Two of these close opposite sides of the carriage box. One carries the connector panel, the other a service hatch, and I want one design for both.

Datum: middle of the wall's foot, on the base plate.
- The wall fits between the end walls, 572 mm apart, and under the deck, 385 mm up.
- Corner posts, 30 mm square, stand against its inner face at both ends.
- Panel and hatch are each 500 × 230 mm, centred 210 mm up, on the outer face. Each has eight M4 screws: at x = ±80 and ±240, 105 mm above and below its centre. They reach 5 mm past the panel.
- Sockets, nuts and an earth terminal behind the panel fill 440 × 170 mm about its centre.

Trailing cables are clamped elsewhere, so the panel brings only the push and pull of plugs. But the posts carry the deck with the slewing crane on it, and the walls brace them. With both drives at their peaks, one or the other of these two walls, depending on their directions, takes 2.7 kN along its length: half of the track's 2150 N, and 1650 N from the slew's 1900 N m, which four walls share 576 mm apart. Six a year.

One large window serves both uses: the sockets pass through it on one side, and hands reach in on the other.

The wall is 4 mm S235, laser cut to 572 × 385 mm and welded to the posts. The window is 456 × 186 mm with 10 mm corners. That leaves 8 mm round everything behind the panel, and a 22 mm rim on which panel or hatch lies.

The window leaves 58 mm of wall at each end to brace the box. Each strip takes half of the 2.7 kN, and bends with 1.35 kN × 93 mm = 126 N m. Its section modulus is 4 × 58² / 6 = 2240 mm³, so the stress is 56 MPa, under a quarter of S235's yield, without counting the posts.

The eight M4 threads are in the rim itself. Four millimetres of steel gives more than five turns, so no nuts have to be held inside the box. Their centres lie 12 mm from the window's long edges. They are drilled and tapped after welding, so weld shrinkage doesn't move them against the panel's holes.

The pattern is symmetrical left to right, so the same piece fits either side.

CAD program (FreeCAD, mm):

```python
"""Side wall."""

import FreeCAD as App
import Part
from FreeCAD import Vector

RAIL_SEAT = 125
BLOCK_H = 45
BASE_T = 25
BASE_Z = RAIL_SEAT + BLOCK_H
BOX = 580
WALL_T = 4
DECK_T = 20
DECK_TOP = 600
BOX_Z, DECK_Z = BASE_Z + BASE_T, DECK_TOP - DECK_T
BOX_H = DECK_Z - BOX_Z
PANEL_W = 500
PANEL_H = 230
PANEL_Z = 405
PANEL_RIM = 22


def grid(xs, ys):
    return [(x, y) for x in xs for y in ys]


def both(v):
    return -v, v


def moved(points, dx, dy):
    return [(x + dx, y + dy) for x, y in points]


PANEL_SCREWS = grid((-240, -80, 80, 240), both(PANEL_H / 2 - 10))


def bore(d, z0, z1, at):
    return [Part.makeCylinder(d / 2, z1 - z0, Vector(x, y, z0)) for x, y in at]


def block(x0, x1, y0, y1, z0, z1):
    return Part.makeBox(x1 - x0, y1 - y0, z1 - z0, Vector(x0, y0, z0))


middle = PANEL_Z - BOX_Z
wall = block(*both(BOX / 2 - WALL_T), 0, BOX_H, 0, WALL_T)

window = block(*both(PANEL_W / 2 - PANEL_RIM), *both(PANEL_H / 2 - PANEL_RIM), 0, WALL_T)
corners = [e for e in window.Edges if e.BoundBox.ZLength > WALL_T / 2]
window = window.makeFillet(10, corners).translated(Vector(0, middle, 0))

wall = wall.cut([window] + bore(4, 0, WALL_T, moved(PANEL_SCREWS, 0, middle)))

result = wall.removeSplitter()
Part.show(result)
```
